- Sits on a servomotor's shaft and drives the first gear of a robot's slewing axis. 60 a year.
- Datum: the motor's flange face.
- Shaft: 35 mm, ending at 66, with a 10 x 8 key from 28 to 64.
- Wheel: module 2.5, 20°, 110 straight teeth, 20 wide, lying from 46 to 66; its axis is 170 mm from the motor's.
- The gear room's floor is at 71.
- Torque 24 N m steady and 42 N m peak, both ways; up to 4,425 rpm.
- Runs in grease, in a closed room. The motor is fitted and removed with the pinion on it.

The centre distance fixes the teeth: 2 × 170 / 2.5 − 110 = 26. Their face is 22 wide, 1 mm more than the wheel on either side, so a small axial error costs no contact.

The peak gives 42 / 0.0325 = 1,290 N at the pitch circle, and 1,290 / (20 × 2.5 × 0.346) = 75 MPa of bending. Strength is easy; wear at 4,425 rpm with constant reversing is the harder duty. Hence 16MnCr5, hobbed and then case-hardened.

A hub 18 long brings the pinion to 40, so it covers the whole key. At 56 mm the hub is smaller than the 58.75 root circle, and the hob runs out over it freely. Its wall over the keyway is 7.2 mm, enough thread for an M6 set screw that presses on the key and holds the pinion axially. Both ends of the bore have a 0.5 lead.

The model, in CadQuery:

```python
"""J1 pinion. z = 0 is its toothed end face, 67 from the motor's flange; +z points back to the motor."""

import math
import cadquery as cq

KEYS = {10: (3, 1.8, 1.4), 16: (5, 3, 2.3), 22: (6, 3.5, 2.8), 32: (10, 5, 3.3), 35: (10, 5, 3.3)}  # DIN 6885, by shaft: width, depth in shaft, in hub
J1_PINION = (2.5, 26, 22, 35, 56, 18, 6)
BACKLASH = 0.06  # of the module
SET_SCREW = 10  # from the end of the hub; a hub shorter than 20 has it at its middle


def polar(r, degrees):
    return r * math.cos(math.radians(degrees)), r * math.sin(math.radians(degrees))


def socket(d, end, lead=0.5):
    """A bore that fits, with its lead-in chamfer at both ends."""
    r = d / 2
    profile = [(0, 0), (r + lead, 0), (r, lead), (r, end - lead), (r + lead, end), (0, end)]
    return cq.Workplane("XZ").polyline(profile).close().revolve(360, (0, 0), (0, 1))


def spur_outline(module, teeth):
    """Involute teeth of 20 degrees, the first on +x."""
    pitch, angle = module * teeth / 2, math.radians(20)
    base, root, tip = pitch * math.cos(angle), pitch - 1.25 * module, pitch + module
    involute = lambda a: math.tan(a) - a
    half = lambda r: math.degrees((math.pi / 2 - BACKLASH) / teeth + involute(angle) - involute(math.acos(min(base / r, 1))))
    start = max(base, root)
    middle = (start + tip) / 2
    outline = cq.Workplane("XY").moveTo(*polar(root, -half(root)))
    for k in range(teeth):
        a = 360 * k / teeth
        if start > root:
            outline = outline.lineTo(*polar(start, a - half(start)))
        outline = (
            outline
            .threePointArc(polar(middle, a - half(middle)), polar(tip, a - half(tip)))
            .threePointArc(polar(tip, a), polar(tip, a + half(tip)))
            .threePointArc(polar(middle, a + half(middle)), polar(start, a + half(start)))
        )
        if start > root:
            outline = outline.lineTo(*polar(root, a + half(root)))
        outline = outline.threePointArc(polar(root, a + 180 / teeth), polar(root, a + 360 / teeth - half(root)))
    return outline.close()


def keyway(d, end, keys=KEYS):
    """The keyway of a hub, on +x."""
    width, _, depth = keys[d]
    return cq.Workplane("XY").box(d / 2 + depth, width, end, centered=(False, True, False))


def set_screw_z(width, hub_l):
    return width + max(hub_l - SET_SCREW, hub_l / 2)


module, teeth, width, bore, hub, hub_l, screw = J1_PINION  # teeth from z = 0, the hub behind them

end = width + hub_l
result = (
    spur_outline(module, teeth)
    .extrude(width)
    .union(cq.Workplane("XY", origin=(0, 0, width)).circle(hub / 2).extrude(hub_l))
    .cut(socket(bore, end))
    .cut(keyway(bore, end))
    .cut(cq.Workplane("YZ", origin=(0, 0, set_screw_z(width, hub_l))).circle(screw / 2).extrude(hub))
)
```
